Outer body of an indoor robot, 100 a year, tooling under 5,000 dollars. Coordinates in mm from the floor under the axle, nose −y.

- Envelope 400 x 310; skirt at z 30, deck at z 130.
- 7 mm spigots: (±38, −116/−8/61).
- Sonar openings, 38 mm, both sides: 15° and 41° off the nose about (0, −32), z 94; sideways at y −67, z 94; 145° about (0, 55), z 107.
- Chassis at z 73: reaches 117.5 and 110.5 from those centres.
- Tyres 100 x 30 at x ±117, axle z 50; hubs visible.
- Caster swings 54 about y 148, below z 73.
- Computer box over the deck and tail: y −112 to 165, underside z 158.
- Deck: opening 65 x 33 at y 65; slot 7 x 25 (−82, −13); 6 mm (−25, −94); M4 (±38, −46).
- Tail slopes 16° up from y 92. On it, from its foot: 5 mm lamps (71, 23), (58, 38), (41, 51); 8 mm buttons (70, 10), (57, 19); speaker (−52, 31).
- 200 N bump.

The tooling limit rules out an injection mould, and the many sonar headings rule out folded sheet. Vacuum-forming polycarbonate over one raised tool gives a tough body in one piece. Its wall is to be 2 mm. Pulled 110 to 130 mm high, the sheet about doubles its area, so it starts at 4 mm, and it is blown up before it meets the tool so that it thins evenly. The first body is cut up and measured, at the deck and at the corners, before more are formed. The walls lean 3° so that it lifts off, and all but the shallowest creases are rounded so that the sheet can follow them. The sheet is formed 10 mm below the skirt and trimmed back.

The nose and tail are arcs about the sonars' two centres, so those openings face their headings without added bosses. Fenders swell to 280 mm over the tyres, and a notch of 30 mm radius round the axle shows each hub. A notch 118 mm wide, up to z 74, lets the caster swing with 5 mm to spare at each side. A rounded bumper, up to z 69, meets walls first.

All openings are routed after forming. The spigot holes are 7.5 mm, 0.25 mm of play all round. The speaker sounds through a field of 2 mm holes.

The model, in CadQuery:

```python
"""Shell."""

import math
import cadquery as cq

M4_CLEAR = 4.5
SIDES = (1, -1)
AXLE_Z = 50
SKIRT_Z, DECK_Z, WALL = 30, 130, 2
DRAFT = 3
TAIL_Y, TAIL_R, TAIL_TURN = 55, 117, 30
FLANK_R, WAIST_R, SIDE_X = 173, 60, 107
NOSE_Y, NOSE_R, CHEEK_R = -32, 123, 29
BEVEL_W, BEVEL_H, BEVEL_R = 19, 6, 9
WEDGE_Y, WEDGE_ANGLE, WEDGE_R = 92, 16, 10
BUMPER_X, BUMPER_Y, BUMPER_Z = 111, -160, 69
BUMPER_FROM, BUMPER_R, BUMPER_CORNER, BUMPER_EDGE = -69, 100, 45, 12
FENDER_X, FENDER_R, FENDER_FROM, FENDER_SWEEP, FENDER_EDGE = 140, 56, 30, 112, 11
BLEND, FENDER_BLEND = 4, 6
APRON = 10  # formed below the skirt and trimmed away
ARCH_R, ARCH_FLARE, ARCH_RAKE, ARCH_TAIL = 30, 8, 55, 20
NOTCH_W, NOTCH_Z, NOTCH_R = 118, 74, 25
DECK_X, DECK_ROWS = 38, (-116, -46, -8, 61)
NOSE_ROW, SPARE_ROW, MID_ROW, REAR_ROW = DECK_ROWS
PORT_Y, PORT_SIZE, PORT_R = 65, (65, 33), 4
TRIMMER, TRIMMER_D = (-25, -94), 6  # sonar gain: set before the box goes on, or under it with a cranked blade
AERIAL_SLOT, AERIAL_SIZE = (-82, -13), (25, 7)
LAMPS, LAMP_HOLE = [(71, 23), (58, 38), (41, 51)], 5.1  # on the tail's slope, from its foot
KEYS, KEY_HOLE = [(70, 10), (57, 19)], 8.2  # low on the slope, where a finger has 18 and more under the box
SPEAKER_AT = (-52, 31)
SPEAKER_TURN = 38
SOUND_D, SOUND_PITCH, SOUND_ROW = 2, 4, 7
SONAR_HOLE, SONAR_Z, REAR_SONAR_Z, SIDE_SONAR_Y = 38, 94, 107, -67
NOSE_HEADINGS, TAIL_HEADING = (15, 41), 145
SPIGOT_HOLE = 7.5
BOX_REAR = 165
BOX_Z = 158
UP = cq.Vector(0, 0, 1)
REACH = 4 * WALL
FAR = 1000  # beyond the whole part


def polar(centre, r, angle):
    return centre[0] + r * math.cos(math.radians(angle)), centre[1] + r * math.sin(math.radians(angle))


def slope_plane():
    """The tail's sloping top, with its origin at the foot."""
    a = math.radians(WEDGE_ANGLE)
    return cq.Plane((0, WEDGE_Y, DECK_Z), (1, 0, 0), (0, -math.sin(a), math.cos(a)))


def wall_plane(centre, radius, heading, z):
    """Square to the drafted wall, on its outside; headings count from the nose toward +x."""
    out = cq.Vector(*polar((0, 0), 1, heading - 90), 0)
    r = radius - (z - SKIRT_Z) * math.tan(math.radians(DRAFT))
    return cq.Plane(cq.Vector(*centre, z) + out * r, UP.cross(out), out + UP * math.tan(math.radians(DRAFT)))


SONAR_WALLS = [wall_plane(centre, radius, s * heading, z) for centre, radius, heading, z in
               [((0, NOSE_Y), NOSE_R, NOSE_HEADINGS[0], SONAR_Z), ((0, NOSE_Y), NOSE_R, NOSE_HEADINGS[1], SONAR_Z),
                ((0, TAIL_Y), TAIL_R, TAIL_HEADING, REAR_SONAR_Z), ((0, SIDE_SONAR_Y), SIDE_X, 90, SONAR_Z)] for s in SIDES]
SONAR_HOLES = [cq.Plane(wall.origin - wall.zDir * (WALL / 2), wall.xDir, wall.xDir.cross(UP)) for wall in SONAR_WALLS]
SOUND_HOLES = [(cq.Location((*SPEAKER_AT, 0), (0, 0, 1), SPEAKER_TURN)
                * cq.Location(((k - (n - 1) / 2) * SOUND_PITCH, (n - SOUND_ROW + 2) * SOUND_PITCH * math.sin(math.radians(60)), 0))).toTuple()[0]
               for n in range(SOUND_ROW, 1, -1) for k in range(n)]
SPARE_HOLES = [(s * DECK_X, SPARE_ROW) for s in SIDES]
PILLARS = [(s * DECK_X, y) for y in (NOSE_ROW, MID_ROW) for s in SIDES]
STRAP_STUDS = [(s * DECK_X, REAR_ROW) for s in SIDES]


def plan(arcs, inset, z):
    """A symmetric outline from the arcs (centre, radius, from, to) of its +x half, joined by straights. A hollow arc has a negative radius."""
    spans = [[polar(c, r - inset, a) for a in (a0, (a0 + a1) / 2, a1)] for c, r, a0, a1 in arcs]
    spans += [[(-x, y) for x, y in span[::-1]] for span in spans[::-1] if abs(span[1][0]) > 1e-6]
    spans.sort(key=lambda span: -math.atan2(span[1][1], span[1][0]))
    end = spans[0][0]
    outline = cq.Workplane("XY", origin=(0, 0, z)).moveTo(*end)
    for start, middle, finish in spans:
        if math.dist(end, start) > 1e-6:
            outline = outline.lineTo(*start)
        outline = outline.threePointArc(middle, finish)
        end = finish
    return outline.close().val()


def holes(plane, d, points):
    """Round pins through the wall at the plane, for cutting."""
    return cq.Workplane(plane).workplane(offset=-REACH).pushPoints(points).circle(d / 2).extrude(2 * REACH)


def above(plane, depth=0):
    """All the space on the plane's upper side, from a depth below it."""
    return cq.Workplane(plane).workplane(offset=-depth).rect(FAR, FAR).extrude(FAR)


def creases(joined, *parts):
    """The edges where the parts met, above the skirt."""
    old = cq.Compound.makeCompound([e for part in parts for e in part.edges().vals()])
    return joined.edges().filter(
        lambda e: e.BoundingBox().zmax > SKIRT_Z
        and cq.Vertex.makeVertex(*e.positionAt(0.5).toTuple()).distance(old) > 0.01)


FLANK_AT = polar((0, TAIL_Y), TAIL_R - FLANK_R, TAIL_TURN)
WAIST_TURN = -math.degrees(math.acos((SIDE_X + WAIST_R - FLANK_AT[0]) / (FLANK_R + WAIST_R)))
CHEEK_TURN = -math.degrees(math.acos((SIDE_X - CHEEK_R) / (NOSE_R - CHEEK_R)))
BODY_PLAN = [((0, TAIL_Y), TAIL_R, 180 - TAIL_TURN, TAIL_TURN), (FLANK_AT, FLANK_R, TAIL_TURN, WAIST_TURN),
             (polar(FLANK_AT, FLANK_R + WAIST_R, WAIST_TURN), -WAIST_R, WAIST_TURN, 0),
             (polar((0, NOSE_Y), NOSE_R - CHEEK_R, CHEEK_TURN), CHEEK_R, 0, CHEEK_TURN), ((0, NOSE_Y), NOSE_R, CHEEK_TURN, -180 - CHEEK_TURN)]
BUMPER_AT = (BUMPER_X - BUMPER_R, BUMPER_FROM)
BUMPER_TURN = math.degrees(math.asin((BUMPER_Y + BUMPER_CORNER - BUMPER_FROM) / (BUMPER_R - BUMPER_CORNER)))
BUMPER_PLAN = [((BUMPER_X - BUMPER_CORNER, 0), BUMPER_CORNER, 90, 0), (BUMPER_AT, BUMPER_R, 0, BUMPER_TURN),
               (polar(BUMPER_AT, BUMPER_R - BUMPER_CORNER, BUMPER_TURN), BUMPER_CORNER, BUMPER_TURN, -90)]
FENDER_PLAN = [((FENDER_X - FENDER_SWEEP, FENDER_FROM), FENDER_SWEEP, 90, 0), ((FENDER_X - FENDER_R, -2 * FENDER_R), FENDER_R, 0, -90)]


def drafted(arcs, inset, top, bevel=None):
    """A prism with drafted walls, true to the plan at the skirt. A bevel is (width across the top, height down the wall)."""
    levels = [(SKIRT_Z - APRON, 0), (top, 0)]
    if bevel:
        width, height = bevel
        levels[1:] = [(top - height * math.cos(math.radians(DRAFT)), 0), (top, width)]
    sections = [plan(arcs, inset + extra + (z - SKIRT_Z) * math.tan(math.radians(DRAFT)), z) for z, extra in levels]
    return cq.Workplane(obj=cq.Solid.makeLoft(sections, True))


def body(inset):
    """The body's solid form: its outside with no inset, the room in it with an inset of one wall."""
    step = cq.Plane((0, WEDGE_Y, DECK_Z), (1, 0, 0), (0, -1, 1))
    slope = slope_plane()

    share = 1 + inset * (math.hypot(1 / BEVEL_W, 1 / BEVEL_H) - 1 / BEVEL_W - 1 / BEVEL_H)
    deck = (
        drafted(BODY_PLAN, inset, DECK_Z - inset, (share * BEVEL_W, share * BEVEL_H))
        .edges(">>Z[-3]")  # the foot of the bevel
        .fillet(BEVEL_R - inset)
        .intersect(above(step, inset))
    )
    tail = (
        drafted(BODY_PLAN, inset, BOX_Z)
        .cut(above(slope, inset))
        .faces(cq.selectors.ParallelDirSelector(slope.zDir))
        .edges()
        .fillet(WEDGE_R - inset)
        .cut(above(step, inset))
    )
    bumper = drafted(BUMPER_PLAN, inset, BUMPER_Z - inset).faces(">Z").edges().fillet(BUMPER_EDGE - inset)

    fender = drafted(FENDER_PLAN, inset, DECK_Z)
    hub, r = (0, AXLE_Z), FENDER_R - inset
    arch_end = polar(hub, r, 180 - DRAFT)
    front = polar(arch_end, AXLE_Z, 270 - DRAFT)
    arch = (
        cq.Workplane("YZ", origin=(-2 * FENDER_X, 0, 0))
        .moveTo(0, AXLE_Z + r)
        .threePointArc(polar(hub, r, 90 + (90 - DRAFT) / 2), arch_end)
        .lineTo(*front)
        .lineTo(BOX_REAR, front[1])
        .lineTo(BOX_REAR, AXLE_Z + r)
        .close()
        .extrude(4 * FENDER_X)
    )
    fender = creases(fender.intersect(arch), fender, arch).fillet(FENDER_EDGE - inset)
    skirt = creases(fender.union(bumper), fender, bumper).fillet(FENDER_BLEND + inset)

    upper = deck.union(tail)
    return creases(upper.union(skirt), upper, skirt).fillet(BLEND + inset)


def wheel_arch():
    """The notch through both fenders that shows the hubs; it is open below the skirt."""
    hub = (0, AXLE_Z)
    crown = polar(hub, ARCH_R, 90 - ARCH_RAKE)
    heel = (crown[0] + (crown[1] - SKIRT_Z) / math.tan(math.radians(ARCH_RAKE)), SKIRT_Z)
    front, rear, below = -ARCH_R - 2 * ARCH_FLARE, heel[0] + ARCH_TAIL, SKIRT_Z - APRON
    return (
        cq.Workplane("YZ", origin=(-2 * FENDER_X, 0, 0))
        .moveTo(*crown)
        .threePointArc(polar(hub, ARCH_R, 90), (-ARCH_R, AXLE_Z))
        .lineTo(-ARCH_R, SKIRT_Z)
        .lineTo(front, SKIRT_Z)
        .lineTo(front, below)
        .lineTo(rear, below)
        .lineTo(rear, SKIRT_Z)
        .lineTo(*heel)
        .close()
        .extrude(4 * FENDER_X)
        .edges(cq.selectors.NearestToPointSelector((0, -ARCH_R, SKIRT_Z)))
        .fillet(ARCH_FLARE)
        .edges(cq.selectors.NearestToPointSelector((0, *heel)))
        .fillet(ARCH_TAIL)
    )


def caster_notch():
    """The notch in the tail that the caster swings through."""
    w, foot, below = NOTCH_W / 2, NOTCH_W / 2 + 2 * ARCH_FLARE, SKIRT_Z - APRON
    return (
        cq.Workplane("XZ", origin=(0, WEDGE_Y + 2 * APRON, 0))
        .polyline([(-foot, below), (-foot, SKIRT_Z), (-w, SKIRT_Z), (-w, NOTCH_Z),
                   (w, NOTCH_Z), (w, SKIRT_Z), (foot, SKIRT_Z), (foot, below)])
        .close()
        .extrude(-TAIL_R)
        .edges("|Y and >Z")
        .fillet(NOTCH_R)
        .edges("|Y")
        .edges(cq.selectors.BoxSelector((-w - 1, 0, SKIRT_Z - 1), (w + 1, FAR, SKIRT_Z + 1)))
        .fillet(ARCH_FLARE)
    )


def deck_windows():
    base = cq.Workplane("XY", origin=(0, 0, DECK_Z - REACH))
    port = base.center(0, PORT_Y).rect(*PORT_SIZE).extrude(2 * REACH).edges("|Z").fillet(PORT_R)
    aerial = (
        cq.Workplane("XY", origin=(*AERIAL_SLOT, DECK_Z - REACH))
        .slot2D(*AERIAL_SIZE, 90)
        .extrude(2 * REACH)
    )
    return port, aerial


shell = (
    body(0)
    .intersect(above(cq.Plane((0, 0, SKIRT_Z), (1, 0, 0), (0, 0, 1))))
    .cut(body(WALL))
    .cut(wheel_arch())
    .cut(caster_notch())
)
for plane in SONAR_HOLES:
    shell = shell.cut(cq.Workplane(plane).cylinder(2 * REACH, SONAR_HOLE / 2))

deck = cq.Plane((0, 0, DECK_Z), (1, 0, 0), (0, 0, 1))
for tool in (*deck_windows(), holes(deck, SPIGOT_HOLE, PILLARS + STRAP_STUDS), holes(deck, M4_CLEAR, SPARE_HOLES), holes(deck, TRIMMER_D, [TRIMMER]),
             holes(slope_plane(), LAMP_HOLE, LAMPS), holes(slope_plane(), KEY_HOLE, KEYS), holes(slope_plane(), SOUND_D, SOUND_HOLES)):
    shell = shell.cut(tool)

result = shell
```
